The rear end of a servo motor needs a cover over its encoder, proof against coolant spray (IP65) and good for about 100 °C. Take the bracket's flat rear face and the shaft's axis as datum. A 36.4 mm rim, 3.5 mm high, stands on that face with a 1.5 mm O-ring in a groove of 34.2 mm diameter, 0.8 to 2.8 mm up. Tapped M2 holes lie at (18.8, 10.8) and at its three quarter turns. Inside, wires reach 20.6 mm up, under a 1 mm steel can 35.7 mm across. A cable receptacle, its flange 20.6 mm wide in y and 19 mm high with a gasket under it, seats on a flat 21.2 mm out in x, centred at y = -6.7 and 12.6 mm up, held by M2 screws at ±(5.6, 3.8) from there; a plug of 6 x 2.8 mm must pass behind it. Keep a straight 4 mm way for a key at (16.26, -16.26) and (-16.26, 16.26). The bracket is 42.4 mm square, and notched at (16.26, 16.26) and (-16.26, -16.26) for the heads of two M3 tie screws, which stay uncovered. 100,000 a year.

A deep cup with a flat on one side is a moulding job, and glass-filled PBT stands the heat and the coolant. The mould opens at the mouth, and its one slide forms the receptacle's seat and the 6.5 mm window.

The cup is 24.4 mm long, with walls and end of 1.8 mm. Its 36.6 mm bore squeezes the O-ring to about 1.2 mm, a fifth less than its cord, and a wider lead-in at the mouth keeps the ring from being cut.

The screws stand outside the seal, in four ribs 21.5 mm long, so they need no seals of their own. Their holes are cored from both ends and are narrowest halfway. The heads sink into scallops below the end face.

The receptacle's pad is as thick as a corner, so pockets core it out. Its lower edge is hollowed and the lip's corners are cut back, which leaves the keys their way. Two threaded inserts are moulded in 0.6 mm proud and locate the receptacle.

The part in FreeCAD (millimetres):

```python
"""Encoder cover."""

import math
import FreeCAD as App
import Part
from FreeCAD import Vector


def polar(radius, angle):
    return radius * math.cos(math.radians(angle)), radius * math.sin(math.radians(angle))


def lean(length, draft):
    return length * math.tan(math.radians(draft))


BOLT_CIRCLE = 46
MOUNT_AT = [polar(BOLT_CIRCLE / 2, a) for a in (135, 315)]
TIE_AT = [polar(BOLT_CIRCLE / 2, a) for a in (45, 225)]
FRONT_L, BODY_L, REAR_L, COVER_L = 12.5, 43.8, 7.8, 24.4
Z_BODY = FRONT_L
Z_REAR = Z_BODY + BODY_L
Z_COVER = Z_REAR + REAR_L
LEAD_IN = 0.3
INSERT = (2, 3, 3)
CLEAR_M2 = 2.2
SHROUD_DRAFT = 0.6
REAR_RELIEF = 13.1
REAR_RELIEF_R = 5.5
NOTCH_R = 3.3
COVER_SCREW = (18.8, 10.8)
COVER_SCREWS_AT = [polar(math.hypot(*COVER_SCREW), math.degrees(math.atan2(*COVER_SCREW[::-1])) + a) for a in (0, 90, 180, 270)]
COVER_D, COVER_BORE, COVER_END_T, COVER_DRAFT, COVER_EDGE_R = 40.2, 36.6, 1.8, 0.75, 0.4
MOUTH_D, MOUTH_L = 37.6, 0.9  # the lead-in for the O-ring
LIP_W, LIP_T = 42, 1.5
RIB_FROM, RIB_CREASE, RIB_TO, RIB_FALL, RIB_L, RIB_R, LIP_R, SCALLOP_D = 2.8, 6.6, 12.9, 0.45, 21.5, 2, 0.8, 4.8
PAD_BACK, PAD_X, PAD_LOW, PAD_HIGH, PAD_L = 11.3, 21.2, -17.6, 4.2, 23.4
GROOVE_W, GROOVE_DEEP, GROOVE_FROM = 1.2, 1.4, 2.4
KEY_WAY_D = 4.5  # the way past the pad for a mounting screw's key
ENCODER_Y, ENCODER_Z = -6.7, 76.7
WINDOW, WINDOW_R, INSERT_PROUD = 6.5, 1.5, 0.6  # the inserts stand proud, and locate the receptacle
PAD_POCKET, PAD_POCKET_AT = (2, 6.6, 3.6), (-5.3, 3.3)
PAD_CORING_D, PAD_CORING_DEEP, PAD_CORING_AT = 3, 5.8, (18.4, -11)
FIXING = (5.6, 3.8)
RECEPTACLE_SCREWS_AT = [(s * FIXING[0], s * FIXING[1]) for s in (1, -1)]


def outline(corners, inset, z):
    """A closed wire round anticlockwise (x, y, radius) corners, drawn in by the inset."""
    points = [Vector(x, y, z) for x, y, radius in corners]
    bends = []
    for i, (x, y, radius) in enumerate(corners):
        before = (points[i] - points[i - 1]).normalize()
        after = (points[(i + 1) % len(points)] - points[i]).normalize()
        half_turn = before.getAngle(after) / 2
        bisector = (after - before).normalize()
        side = 1 if before.cross(after).z > 0 else -1  # -1 at an inside corner
        corner = points[i] + bisector * (side * inset / math.cos(half_turn))
        if radius:
            radius -= side * inset
        reach = radius * math.tan(half_turn)
        middle = corner + bisector * (radius * (1 / math.cos(half_turn) - 1))
        bends.append((corner - before * reach, middle, corner + after * reach, radius))
    edges = []
    for i, (start, middle, end, radius) in enumerate(bends):
        edges.append(Part.LineSegment(bends[i - 1][2], start).toShape())
        if radius:
            edges.append(Part.Arc(start, middle, end).toShape())
    return Part.Wire(edges)


def drafted(corners, height, draft):
    """A prism on the XY plane that narrows towards its far end."""
    far_end = outline(corners, lean(abs(height), draft), height)
    return Part.makeLoft([outline(corners, 0, 0), far_end], True, True)


def rounded_rectangle(width, height, radius, x=0, y=0):
    return [(x + i * width / 2, y + j * height / 2, radius) for i, j in ((-1, -1), (1, -1), (1, 1), (-1, 1))]


def round_top(shape, radius):
    top = shape.BoundBox.ZMax
    return shape.makeFillet(radius, [e for e in shape.Edges if e.BoundBox.ZMin > top - 0.01])


def lip_outline():
    """A square with two opposite corners cut away, in line with the mounting holes,
    and two that make room for the tie screws' heads."""
    face = LIP_W / 2
    notch = TIE_AT[0][0] - NOTCH_R
    half = [
        (face, notch, 0), (notch, notch, NOTCH_R), (notch, face, 0),
        (-REAR_RELIEF, face, LIP_R), (-REAR_RELIEF, REAR_RELIEF, REAR_RELIEF_R), (-face, REAR_RELIEF, LIP_R),
    ]
    return half + [(-x, -y, radius) for x, y, radius in half]


# On the pad's face: x along Y, y along Z, and z outwards
ENCODER_FACE = App.Placement(
    Vector(PAD_X, ENCODER_Y, ENCODER_Z - Z_COVER),
    App.Rotation(Vector(0, 1, 0), Vector(0, 0, 1), Vector(1, 0, 0)),
)


def cover_room():
    depth = COVER_L - COVER_END_T
    mouth = Part.makeCone(MOUTH_D / 2, COVER_BORE / 2, MOUTH_L)
    bore = Part.makeCone(COVER_BORE / 2, COVER_BORE / 2 - lean(depth, COVER_DRAFT), depth - MOUTH_L, Vector(0, 0, MOUTH_L))
    return mouth.fuse(round_top(bore, COVER_END_T / 2))


def pad_openings():
    """The window for the receptacle, and a pocket that keeps the wall even."""
    window = drafted(rounded_rectangle(WINDOW, WINDOW, WINDOW_R), -WINDOW, SHROUD_DRAFT)
    pocket = drafted(rounded_rectangle(*PAD_POCKET[:2], 0.6, *PAD_POCKET_AT), -PAD_POCKET[2], SHROUD_DRAFT)
    return [s.transformed(ENCODER_FACE.toMatrix()) for s in (window, pocket)]


def pad_coring():
    """A blind pocket in the pad's thick corner, from the cover's mouth."""
    return Part.makeCone(PAD_CORING_D / 2, PAD_CORING_D / 2 - lean(PAD_CORING_DEEP, COVER_DRAFT), PAD_CORING_DEEP, Vector(*PAD_CORING_AT, 0))


def pad_groove():
    """Parts the receptacle's pad from the rib beside it."""
    x, y, z = PAD_X - GROOVE_DEEP, PAD_HIGH - LEAD_IN, GROOVE_FROM + GROOVE_W / 2
    slot = Part.makeBox(2 * GROOVE_DEEP, GROOVE_W, COVER_L, Vector(x, y, z))
    end = Part.makeCylinder(GROOVE_W / 2, 2 * GROOVE_DEEP, Vector(x, y + GROOVE_W / 2, z), Vector(1, 0, 0))
    return slot.fuse(end).removeSplitter()


def rib_outline():
    """A screw rib: flat from its round corner to a crease, then a facet, and a flank at 45 degrees down to the wall."""
    face, foot = LIP_W / 2, RIB_FROM / 2
    return [
        (RIB_TO, RIB_FROM - foot, 0),
        (face - RIB_FALL - foot, RIB_FROM - foot, 0),
        (face - RIB_FALL, RIB_FROM, 0),
        (face, RIB_CREASE, 0),
        (face, RIB_TO, RIB_R),
        (RIB_TO, RIB_TO, 0),
    ]


def pad_outline():
    """The receptacle's pad, hollowed behind its lower edge in line with the mounting hole."""
    x, y = MOUNT_AT[1]
    key_x, key_y = x + KEY_WAY_D / 2, y + KEY_WAY_D / 2
    return [
        (PAD_BACK, key_y, 0),
        (key_x, key_y, KEY_WAY_D / 2),
        (key_x, PAD_LOW, 0),
        (PAD_BACK + LIP_W / 2, PAD_LOW, 0),
        (PAD_BACK + LIP_W / 2, PAD_HIGH, 0),
        (PAD_BACK, PAD_HIGH, 0),
    ]


shell = round_top(Part.makeCone(COVER_D / 2, COVER_D / 2 - lean(COVER_L, COVER_DRAFT), COVER_L), COVER_EDGE_R)
lip = drafted(lip_outline(), LIP_T, COVER_DRAFT)
rib = drafted(rib_outline(), RIB_L, COVER_DRAFT)
ribs = [rib.rotated(Vector(0, 0, 0), Vector(0, 0, 1), a) for a in (0, 90, 180, 270)]
pad = drafted(pad_outline(), PAD_L, COVER_DRAFT)
pad = pad.cut(Part.makeBox(LIP_W, 2 * LIP_W, 2 * LIP_W, Vector(PAD_X, -LIP_W, -LIP_W)))
cover = shell.multiFuse([lip] + ribs + [pad]).removeSplitter()

cuts = [pad_groove()]
waist = CLEAR_M2 + 2 * lean(RIB_L / 2, 0.5)
for x, y in COVER_SCREWS_AT:
    cuts.append(Part.makeCylinder(SCALLOP_D / 2, COVER_L - RIB_L, Vector(x, y, RIB_L)))
    lower = Part.makeCone(waist / 2, CLEAR_M2 / 2, RIB_L / 2, Vector(x, y, 0))
    upper = Part.makeCone(CLEAR_M2 / 2, waist / 2, RIB_L / 2, Vector(x, y, RIB_L / 2))
    cuts.append(lower.fuse(upper))
cuts += [cover_room(), *pad_openings(), pad_coring()]
for x, y in RECEPTACLE_SCREWS_AT:
    hole = Part.makeCylinder(INSERT[1] / 2, INSERT[2], Vector(x, y, INSERT_PROUD - INSERT[2]))
    cuts.append(hole.transformed(ENCODER_FACE.toMatrix()))
for tool in cuts:
    cover = cover.cut(tool)

result = cover.removeSplitter()
Part.show(result)
```
